This sliding member switches a three-way air valve at 13.8 bar by moving 11.3 mm through four fixed O-rings of 18.64 mm bore and 3.53 mm cord. From the outlet's centre, the rings lie at ±11.5 and ±34.5 mm in glands 4.8 mm wide; supply is between the two on the plus side, exhaust between the two on the minus side. At rest the outlet must be open to exhaust, and after the stroke towards minus it must be open to supply, each through 100 mm². No ring may lose its backing. At rest the ends stand at -45.3 and +51 mm, and each takes an M16 × 1.5 plug with 10 mm under its head. The push is up to 310 N, some hundreds of times a shift; 5,000 a year.

No ring may lose its backing, so the outside is one diameter, 18.8 mm, and the air goes through the inside. Two 14.5 mm chambers, drilled and tapped from the ends, leave a solid web between them. Each has twelve 3.3 mm holes, 103 mm² in all, which cross an inner ring and are narrower than its cord. Six 6 mm feed holes stay on the far side.

The rows lie 12.75 and 23.15 mm from the web's middle, which is at +5.65 mm at rest. The outermost feed hole, with its rounded edge, then stops 0.1 mm short of the end ring's gland, so in service the end rings only see plain wall.

I turn it from free-cutting brass, 2.15 mm thick round the chambers. One plain diameter suits centreless grinding, which is quick at 5,000 a year. Polishing and nickel plating follow for the rubbing seals. Sharp edges on the radial holes would cut the inner rings, which cross twelve of them at every stroke. So all these edges are tumbled and polished round, to a radius of 0.2 mm, after grinding and before plating. This widens the mouths of the small holes to 3.7 mm, but the 3.3 mm bore just below is still narrower than the 3.53 mm cord, and 1.1 mm of plain wall between neighbours backs the ring. The tail has a lead-in 1.7 mm long and 0.6 mm high, so that it enters the rings without cutting them.

The part in build123d (millimetres):

```python
"""Plunger, at rest: its axis is z, with z = 0 at the outlet's centre and supply on the plus side."""

from math import radians, tan
from build123d import *

BODY_L = 101.6
END = BODY_L / 2
LEAD_L = 1.7
LEAD_H = 0.6
WELL_DEPTH = 9
SEAT_T = 1.5
SEAT_L = 6
SEAT_X = WELL_DEPTH - END - 0.5  # open face of the spring seat, a cap over the tail plug's head; TAIL_X follows from it
STROKE = 11.3
LAND_D, LAND_END, WEB_T = 18.8, 51, 20
ROWS = [(12.75, 3.3, 12), (23.15, 6, 6)]  # from the middle of the web, diameter, count
PLUG_D = 16
PLUG_PITCH = 1.5
PLUG_TAP = 12.5
PLUG_T = 1.5
TAIL_X = SEAT_X + SEAT_T - SEAT_L + PLUG_T
CHAMBERS = [(x, side, abs(x - STROKE / 2) - WEB_T / 2) for x, side in ((TAIL_X, -1), (LAND_END, 1))]  # mouth, side, depth
SEAL_BREAK = 0.2


def turned(profile):
    """A solid of revolution about z from (radius, z) points."""
    with BuildPart() as part:
        with BuildSketch(Plane.XZ):
            Polygon(*profile, align=None)
        revolve(axis=Axis.Z)
    return part.part


def tapped(d, depth, drill, drill_depth, mouth):
    """The room of a chamfered, tapped blind hole under z = 0, with a 140 degree point."""
    return turned([(0, 0), (d / 2 + mouth, 0), (d / 2, -mouth), (d / 2, -depth), (drill / 2, -depth),
                   (drill / 2, -drill_depth), (0, -drill_depth - drill / 2 * tan(radians(20)))])


def plunger_profile():
    """Radius and z from the tail's lead-in to the end at +51 mm."""
    r = LAND_D / 2
    return [(r - LEAD_H, TAIL_X), (r, TAIL_X + LEAD_L), (r, LAND_END - SEAL_BREAK), (r - SEAL_BREAK, LAND_END)]


with BuildPart() as plunger:
    add(turned([(0, TAIL_X), *plunger_profile(), (0, LAND_END)]))
    for x, side, depth in CHAMBERS:
        with Locations(Plane((0, 0, x), z_dir=(0, 0, side))):
            add(tapped(PLUG_D, PLUG_TAP, PLUG_D - PLUG_PITCH, depth, SEAL_BREAK), mode=Mode.SUBTRACT)
        for at, d, count in ROWS:
            # turned by half a pitch, so that no hole lies on the seam of the outside
            with Locations((0, 0, STROKE / 2 + side * at)), PolarLocations(LAND_D / 2, count, start_angle=180 / count):
                Cylinder(d / 2, 2 * d, rotation=(0, 90, 0), mode=Mode.SUBTRACT)
    # the holes' outer edges, tumbled and polished round for the rings
    outside = plunger.faces().sort_by(SortBy.AREA)[-1]
    fillet([edge for wire in outside.inner_wires() for edge in wire.edges()], SEAL_BREAK)

result = plunger.part
```
